People talk beside this vacuum pump, and its two ejectors spit water and gas into the tank. Give each ejector an outlet piece that quietens the discharge and keeps bubbles away from the pump's inlet.

Take the tip of the ejector's tail as datum, on its vertical axis. The tail points down, is 16.2 mm in diameter and has three ridges of 17.2 mm. It offers 12 mm of length below a 19 mm shoulder. The pump's inlet lies 92 mm to one side and 27 mm below the datum. There the pump's edge comes within 12 mm of the axis, 2 to 12 mm up. The tank floor is 69 mm down.

It passes 18 L/min of water and 10 L/min of gas, in water at 5 to 30 °C with some solvent. It must come off by hand. Price counts at 8,000 a year, two for each pump.

A length of soft tube does this job without a mould. I cut it from stock thermoplastic elastomer, 20 mm outside with 2 mm walls.

Its 16 mm bore stretches over the 17.2 mm ridges and grips the tail for 12 mm, so no clamp is needed and it pulls off by hand. Stretched, it is about 21 mm across, which still passes the pump's edge at 12 mm from the axis.

The lower end is cut at 45°. The tube is 46 mm long on one side and 26 mm on the other. Fitted with the long side towards the pump, it puts a wall between the stream and the inlet, down to 34 mm below the tail's tip and so 7 mm deeper than the inlet. The slanted mouth itself turns the stream only a little. It still runs down to the floor, 35 mm below the tube, and spreads there, partly towards the pump. How many bubbles reach the inlet has to be tested.

The bore has 201 mm², so 28 L/min of water and gas slows to 2.3 m/s before it meets the tank. A soft wall should also ring less than a hard one. How much quieter it gets has to be tested.

CAD program (CadQuery, mm):

```python
"""Silencer. z = 0 is its upper end, at the tail's shoulder, 12 mm above the brief's datum; +X faces the pump."""

import math

import cadquery as cq

EJECTOR_END = 16
SILENCER_L = 36
SILENCER_WALL = 2
SILENCER_MITRE = 45

outside = EJECTOR_END + 2 * SILENCER_WALL
drop = outside * math.tan(math.radians(SILENCER_MITRE))

tube = (
    cq.Workplane("XY")
    .circle(outside / 2)
    .circle(EJECTOR_END / 2)
    .extrude(-2 * SILENCER_L)
)

# the slanted mouth leaves the wall longest on the pump's side
mouth = (
    cq.Workplane("XZ")
    .polyline(
        [
            (-outside, -SILENCER_L + drop),
            (outside, -SILENCER_L - drop),
            (outside, -3 * SILENCER_L),
            (-outside, -3 * SILENCER_L),
        ]
    )
    .close()
    .extrude(outside, both=True)
)

result = tube.cut(mouth)
```
